This crossbeam sits on the tail of the crane model's superstructure and carries the counterweight. The counterweight weighs about 250 g, but people will lift the whole 1.9 kg model by it.

Datum: the tail's flat top, the centre line, and x rearward from the slewing axis. The tail offers x 77 to 89, with an upright step just ahead of 77. It has two 2.8 mm through holes at x 83, 8.5 mm each side, with screw seats 3 mm below the top. The top is 28 mm wide.

The counterweight comes up from below with two columns, 5.4 mm in diameter, that end level with the tail's top at x 83, 24 mm each side. They are tapped M2.5, 6 mm deep. Between them the counterweight bears on the tail's underside, from x 66 rearward. Two beacons with 1.5 mm pegs, 1.2 mm long, go on top near the outer rear corners.

It is painted to match the frame. Make 3,000 a year.

Half the model's weight, 9.3 N, hangs at each column, 15.5 mm outside the tail screw. That is 144 N·mm. The two 1.8 mm long walls alone have a section modulus of about 54 mm³, so the stress is under 3 MPa.

Held level by the counterweight alone, the model also pulls its nose down. Take its centre of gravity, with the boom stowed, as 150 mm ahead of the columns. The counterweight's front edge bears under the tail 17 mm ahead of them, so the weight acts 133 mm ahead of that edge: 18.6 × 133 / 17 = 146 N, or 73 N down at each column. That is 10 mm outside the tail's edge, so 730 N·mm and about 14 MPa. Die-cast zinc yields at about 200 MPa, so it is ample, and it takes the same paint as the frame.

The beam is 62 × 12 mm and 9.5 mm high. It is hollow from below between the columns, with a 1.8 mm roof, so the metal stays even. Two bosses inside are tapped M2.5 for 8 mm screws from under the tail.

Over the columns the beam stays solid, with 3.1 mm holes. An M2.5 × 12 cap screw seats 7 mm up, puts 5 mm of thread in the column, and its 2.5 mm head ends flush in a 5 mm counterbore. Small sockets in the top take the beacons.

The model, in CadQuery:

```python
"""Ballast frame."""

import cadquery as cq

DRAFT = 1
SIDES = (-1, 1)
TAIL_END = 89
BALLAST_X = 77
RAM_AT = (83, 24)
TAIL_SCREW = (83, 8.5)
PITCH = 0.45

BALLAST_H, BALLAST_SEAT, LAMP_Y = 9.5, 7, 28

MID_X = (BALLAST_X + TAIL_END) / 2
LENGTH = TAIL_END - BALLAST_X


def both_sides(x, y):
    return [(x, s * y) for s in SIDES]


bottom = cq.Workplane("XY")
top = cq.Workplane("XY", origin=(0, 0, BALLAST_H))

# Drafted block, hollowed from below
outline = cq.Sketch().rect(LENGTH, 62).vertices().fillet(2.5)
body = bottom.center(MID_X, 0).placeSketch(outline).extrude(BALLAST_H, taper=DRAFT)
body = body.cut(
    bottom.center(MID_X, 0).rect(LENGTH - 3.6, 39).extrude(BALLAST_H - 1.8, taper=2)
)
body = body.cut(
    bottom.pushPoints(both_sides(MID_X, 28.3))
    .rect(LENGTH - 3.6, 2.2)
    .extrude(BALLAST_H - 3, taper=2)
)

# Holes for the column screws, and their counterbores
ram_points = both_sides(*RAM_AT)
body = body.cut(
    bottom.pushPoints(ram_points).circle(3.1 / 2).extrude(BALLAST_SEAT, taper=DRAFT)
)
body = body.cut(
    top.pushPoints(ram_points).circle(5 / 2).extrude(BALLAST_SEAT - BALLAST_H)
)

# Lamp holes
body = body.cut(
    top.pushPoints(both_sides(TAIL_END - 2.6, LAMP_Y)).circle(1.6 / 2).extrude(-1.4)
)

# Notches in the front face
body = body.cut(
    top.pushPoints(both_sides(BALLAST_X - 0.05, 20))
    .rect(1.9, 4)
    .extrude(1.5 - BALLAST_H, taper=2)
)

# Screw bosses
body = body.union(
    cq.Workplane("XY", origin=(0, 0, BALLAST_H - 1.8))
    .pushPoints(both_sides(*TAIL_SCREW))
    .circle(5.4 / 2)
    .extrude(1.8 - BALLAST_H, taper=DRAFT)
)

# Tapped holes with thread runout and drill point
d, depth = 2.5, 5.8
core = d / 2 - PITCH / 2
runout = depth + 2 * PITCH
for x, y in both_sides(*TAIL_SCREW):
    body = body.cut(
        cq.Workplane("XZ", origin=(x, y, 0))
        .polyline(
            [
                (0, 0),
                (d / 2, 0),
                (d / 2, depth),
                (core, depth),
                (core, runout),
                (0, runout + core * 0.6),
            ]
        )
        .close()
        .revolve(360, (0, 0, 0), (0, 1, 0))
    )

result = body
```
